Beside a case conveyor, 150 small uprights a year are needed to hold the sliding rods of the case guides. Each stands against the flat outer face of a rail 80 high, with one M8 thread at mid-height and a slot 8 wide along the rail 23 above and 23 below it, and holds a rod of 15.9 diameter that points across the belt, 192 above that thread. The rod must slide for a new case width and then be clamped from above with a hexagon key. Cases push the guide outward with up to 50 N, acting 110 above the thread.

A plain 25 square bar of 6061, 237 long, is enough. It is sawn, then drilled in a jig and tumbled.

The lower hole is 9, for an M8 screw into the rail. The bar goes on for 20 below it, just past the edge of the rail's lower slot at 19, and bears on that edge when the guide is pushed outward: 50 x (110 + 19) / 19 = 339 N in the screw, far below its clamping force. The bar is weakest at the rod's hole, where 9 of the width is left: 50 x (192 - 110) / (9 x 25² / 6) gives 4.4 MPa.

The rod's hole is 16, a sliding fit of 0.1. An M8 thread runs down into it from the top end, so the clamp screw presses on the rod from above, where a key reaches it over the guide. The bar ends 25 above the rod's axis, which leaves 17 of thread.

The model, in build123d:

```python
"""Guide post. Its back lies at z = 0, and y counts up from the floor, with the rail's thread at y = 793. A screw from above clamps the guide's rod."""

from build123d import *

LANES = {"Product": (260, 913, -2180, 3100), "Case": (-280, 793, -2230, 2100)}  # of these the post uses only the case belt's second number, the height of the rail's thread
GUIDE_ROD = (16, 80)
GUIDE_ROD_Z = 985
GUIDE_POST = 25
GUIDE_POST_Z = (773, 1010)
CLEAR = {3: 3.4, 4: 4.5, 5: 5.5, 6: 6.6, 8: 9, 10: 11, 12: 13.5, 16: 17.5}
UP = (0, 0, 1)
DOWN = (0, 0, -1)
FRONT = (0, -1, 0)


def block(xs, ys, zs, mode=Mode.ADD, radius=0, about=Axis.Z):
    box = Solid.make_box(xs[1] - xs[0], ys[1] - ys[0], zs[1] - zs[0], Plane((xs[0], ys[0], zs[0])))
    add(box.fillet(radius, box.edges().filter_by(about)) if radius else box, mode=mode)


def pegs(diameter, length, points, way=UP, mode=Mode.ADD):
    add([Solid.make_cylinder(diameter / 2, length, Plane(point, z_dir=way)) for point in points], mode=mode)


def holes(diameter, depth, points, way=DOWN):
    pegs(diameter, depth, points, way, Mode.SUBTRACT)


low, high = GUIDE_POST_Z
with BuildPart() as bar:
    block((-GUIDE_POST / 2, GUIDE_POST / 2), (low, high), (0, GUIDE_POST))
    holes(CLEAR[8], GUIDE_POST, [(0, LANES["Case"][1], 0)], UP)
    holes(GUIDE_ROD[0], GUIDE_POST, [(0, GUIDE_ROD_Z, 0)], UP)
    holes(8, high - GUIDE_ROD_Z, [(0, high, GUIDE_POST / 2)], FRONT)

result = bar.part
```
